Design the pressure housing of a small clamping cylinder, 6,000 a year, for air at up to 10 bar. All distances are from its open mouth. A 31.94 mm spigot with an O-ring, in a groove from 2.4 to 4.4 mm, enters 6 mm, held by three M5 screws that reach 15 mm deep on a 39 mm circle, at the bottom and 39.5° either side of the top. A sealed 32 mm piston moves 44.2 mm, and its rear bumper, 20 to 25 mm across, starts at 27 mm; the rod's end stands 2.5 mm behind the bumper. A G1/8 port on top must feed the rear, choked to slow the piston. Magnetic switches, both 4 mm round and 6.5 mm T-slot types, must mount along the sides. The cylinder rocks about an axis 13.9 mm ahead of the mouth and 50.8 mm above a flat fixture, tail down by up to 19.8 degrees, and must not touch it.

Switch grooves along the whole length point to an extrusion, and 6063-T6 takes such a section well. At 45.8 mm diameter, the grooves leave 1.9 mm over the bore: 1 MPa × 16 / 1.9 = 8.4 MPa.

The bore ends at 71.2 mm, where the bumper lands. The port's thread reaches to 12.5 mm from the axis, inside the bore's radius, so the port has to sit behind the piston's travel, at 78.2 mm. A 19 mm pocket joins it to the bore through a 0.9 mm choke and clears the rod's end. That fills the tail, so I bore the barrel blind and save a cap with its seal. The port's hole must be milled flat at the bottom: only 1.5 mm is left above the pocket to hold the choke, and the 2.6 mm point of an 8.8 mm drill would break through.

At full tilt a square tail would dig in by 4.6 mm; a 17 × 7.5 mm bevel leaves 1.1 mm clear. A 15 degree lead-in eases the seals past the mouth. The screw threads run 16.5 mm deep because only 0.9 mm of wall lies outside them. Inside, 1 mm parts them from the bore; taken alone it carries the pressure at 1 MPa × 16 / 1 = 16 MPa, about a tenth of the alloy's yield. Honing and hard anodising finish the bore.

The part in CadQuery (millimetres):

```python
"""Barrel."""

import cadquery as cq
from math import cos, radians, sin

STROKE = 44.2  # the piston's travel
BLOCK_L = 20.3
SCREW_CIRCLE, SCREW_ANGLES = 39.0, (-39.5, 39.5, 180.0)
M5 = 5.0
M5_DRILL = 4.2
SPIGOT_L = 6.0
PORT_D = 9.73
PORT_DRILL = 8.8
PORT_TAPPED = 9.0  # takes a fitting's stud of up to 7.5
REAR_PORT_X, REAR_PORT_DRILLED = 78.2, 10.5  # from the barrel's mouth
SPOT_D, SPOT_Z = 15.0, 21.5  # the face for a fitting's sealing ring
RESTRICTOR = 0.9  # chokes the exhaust at about 100 mm/s of the piston
BARREL_D, BARREL_L = 45.8, 86.2
BORE = 32.0  # honed
RAMP_D, RAMP_L = 33.0, 1.9  # 15 degree lead-in, wider than both O-rings
POCKET_D, POCKET_TO = 19.0, 83.0  # joins the rear port to the bore, and clears the rod's end
BEVEL_L, BEVEL_H = 17.0, 7.5  # keeps the tail off the fixture as the cylinder rocks
GROOVE_ANGLE, GROOVE_MOUTH, GROOVE_DEPTH, GROOVE_R = 13.0, 3.6, 5.0, 0.4
TEE_W, TEE_H = 6.5, 3.2  # for a 6.5 mm T-slot switch
ROUND_SLOT = 4.3  # for a 4 mm round switch
BARREL_DRILLED, BARREL_TAPPED = 19.0, 16.5  # three diameters of thread spare the thin wall; the screws take 4 N m
PISTON_L = 17.5
BUMPER_T = 3.0
RECESS = 2.0
OVERRUN = 1.5  # left between the front bumper and the spigot when the piston is fully forward
SPIGOT_END = BLOCK_L + SPIGOT_L
BUMPER_PROUD = BUMPER_T - RECESS
PISTON_X = SPIGOT_END + OVERRUN + BUMPER_PROUD
BORE_L = PISTON_X + PISTON_L + BUMPER_PROUD + STROKE - BLOCK_L
SCREWS = [(SCREW_CIRCLE / 2 * sin(radians(a)), SCREW_CIRCLE / 2 * cos(radians(a))) for a in SCREW_ANGLES]


def slot(profile, middle):
    """A switch slot on +Y, opened to the outside by its mouth."""
    mouth = (
        cq.Workplane("YZ")
        .center(middle + GROOVE_DEPTH / 2, 0)
        .rect(GROOVE_DEPTH, GROOVE_MOUTH)
        .extrude(BARREL_L)
    )
    return profile.union(mouth)


def barrel_body():
    """Round, with a T-slot above and a round slot below on each side for the switches."""
    floor = BARREL_D / 2 - GROOVE_DEPTH
    tee_middle = floor + TEE_H / 2
    round_middle = floor + ROUND_SLOT / 2
    tee = slot(
        cq.Workplane("YZ").center(tee_middle, 0).rect(TEE_H, TEE_W).extrude(BARREL_L).edges("|X").fillet(GROOVE_R),
        tee_middle,
    )
    round_slot = slot(
        cq.Workplane("YZ").center(round_middle, 0).circle(ROUND_SLOT / 2).extrude(BARREL_L),
        round_middle,
    )
    body = cq.Workplane("YZ").circle(BARREL_D / 2).extrude(BARREL_L)
    for a in (GROOVE_ANGLE, 180 - GROOVE_ANGLE):
        body = body.cut(tee.rotate((0, 0, 0), (1, 0, 0), a))
    for a in (-GROOVE_ANGLE, 180 + GROOVE_ANGLE):
        body = body.cut(round_slot.rotate((0, 0, 0), (1, 0, 0), a))
    return body


r = BARREL_D / 2
barrel = barrel_body()

# Blind bore with a lead-in for the seals
bore = (
    cq.Workplane("XY")
    .polyline([(0, 0), (0, RAMP_D / 2), (RAMP_L, BORE / 2), (BORE_L, BORE / 2), (BORE_L, POCKET_D / 2),
               (POCKET_TO, POCKET_D / 2), (POCKET_TO, 0)])
    .close()
    .revolve(360, (0, 0, 0), (1, 0, 0))
)
bevel = (
    cq.Workplane("XZ")
    .polyline([(BARREL_L - BEVEL_L, -r), (BARREL_L, -r), (BARREL_L, BEVEL_H - r)])
    .close()
    .extrude(r, both=True)
)
barrel = barrel.cut(bore).cut(bevel)

for d, depth in ((M5_DRILL, BARREL_DRILLED), (M5, BARREL_TAPPED)):
    barrel = barrel.cut(cq.Workplane("YZ").pushPoints(SCREWS).circle(d / 2).extrude(depth))

# Rear port: spot face, thread and restrictor
port = cq.Workplane("XY", origin=(REAR_PORT_X, 0, SPOT_Z))
barrel = barrel.cut(port.circle(SPOT_D / 2).extrude(r, combine=False))
for d, depth in ((PORT_DRILL, REAR_PORT_DRILLED), (PORT_D, PORT_TAPPED), (RESTRICTOR, SPOT_Z)):
    barrel = barrel.cut(port.circle(d / 2).extrude(-depth, combine=False))

result = barrel
```
